On a robot arm's turret, motor leads rise out of a central pipe and bend over. This part shields them from chips and knocks. Positions are x forward and y left of the turning axis, z above the floor, in mm.

- It fixes to a cast post whose face looks backward at x = -88, with M6 threads at y = -15 and 17, z = 372.
- The leads bend over as high as z = 465. Most leave low on the right or forward, and those ways stay open.
- Three leads leave to the left near x = -54, z = 450, through a grommet for a 36 mm hole.
- A motor's flank stands at y = 35.
- On the right a flat plate, y = -38 to -36, gets welded to this part's top and back. Its foot stands on the turret between x = -72 and -50, at z = 344. The arm's lug sweeps past at y = -50.
- People will lean a hand on it.
- 1,500 a year.

A hood open at the front and below does the job, since the leads need both ways out. It is cut from 2 mm S355 and folded, because a hand will rest on it. The back alone would not carry that: 200 N at the front edge, 124 mm ahead of it, puts 590 N/mm² into its 63 x 2 mm section, and S355 yields at 355. The welded plate takes the load down to the turret through its foot.

The top lies at z = 494, nearly 30 mm over the highest lead. From x = -68 the back slopes down to meet the post's face, then runs straight down past the two screws, which have 6.6 mm holes. The left wall folds down from the top, with its outside at y = 31, which leaves 4 mm to the motor. A 2 mm slit between back and left wall lets both fold from one blank.

The 36 mm port sits in the left wall at x = -52, z = 452, where the three leads pass. On the right the sheet simply ends at y = -36, against the plate that is welded on. Powder coating follows the welding, so the seams are covered too.

The model, in CadQuery:

```python
"""Cable cover."""

import cadquery as cq

CLEARANCE = {3: 3.4, 4: 4.5, 5: 5.5, 6: 6.6, 8: 9, 10: 11, 12: 13.5}  # ISO 273, medium
SHEET = 2
POST_X = -88
COVER_SCREWS = [(-15, 372), (17, 372)]
HOOD_PATH = [(35, 494), (-68, 494), (POST_X - 1, 424), (POST_X - 1, 359)]  # the cable cover's middle line
HOOD_Y, HOOD_PORT, HOOD_PORT_D = (-38, 31), (-52, 452), 36


def beside(path, by):
    """The path moved to its left."""
    moved = []
    for k, p in enumerate(path):
        legs = [(path[k - 1], p)] * (k > 0) + [(p, path[(k + 1) % len(path)])] * (k < len(path) - 1)
        normals = [cq.Vector(a[1] - b[1], b[0] - a[0]).normalized() for a, b in legs]
        mitre = (normals[0] + normals[-1]) * (by / (1 + normals[0].dot(normals[-1])))
        moved.append((p[0] + mitre.x, p[1] + mitre.y))
    return moved


def fold(workplane, length, path, thickness=SHEET):
    """Sheet bent to the left along a middle line, at an inside radius of one thickness."""
    outer, inner = beside(path, -thickness / 2), beside(path, thickness / 2)
    profile = cq.Sketch().polygon([*outer, *inner[::-1], outer[0]])
    for side, radius in ((outer, 2 * thickness), (inner, thickness)):
        for corner in side[1:-1]:
            profile.vertices(cq.selectors.NearestToPointSelector((*corner, 0))).fillet(radius).reset()
    return workplane.placeSketch(profile).extrude(length)


(front, top), (knee, _), (rear, waist), (_, bottom) = HOOD_PATH
right, left = HOOD_Y

hood = fold(cq.Workplane("XZ", origin=(0, left - 4, 0)), left - 4 - (right + SHEET), HOOD_PATH)
flange = fold(
    cq.Workplane("YZ", origin=(knee + 4, 0, 0)),
    front - (knee + 4),
    [(left - 1, waist), (left - 1, top), (0, top)],
)
cheek = (
    cq.Workplane("XZ", origin=(0, left, 0))
    .polyline([(front, top - 6), (knee, top - 6), (rear, waist), (rear, bottom + 22), (front, bottom + 22)])
    .close()
    .extrude(SHEET)
)
screws = (
    cq.Workplane("YZ", origin=(rear - SHEET, 0, 0))
    .pushPoints(COVER_SCREWS)
    .circle(CLEARANCE[6] / 2)
    .extrude(2 * SHEET)
)
port = cq.Workplane("XZ", origin=(0, left, 0)).moveTo(*HOOD_PORT).circle(HOOD_PORT_D / 2).extrude(SHEET)

result = hood.union(flange).union(cheek).cut(screws).cut(port)
```
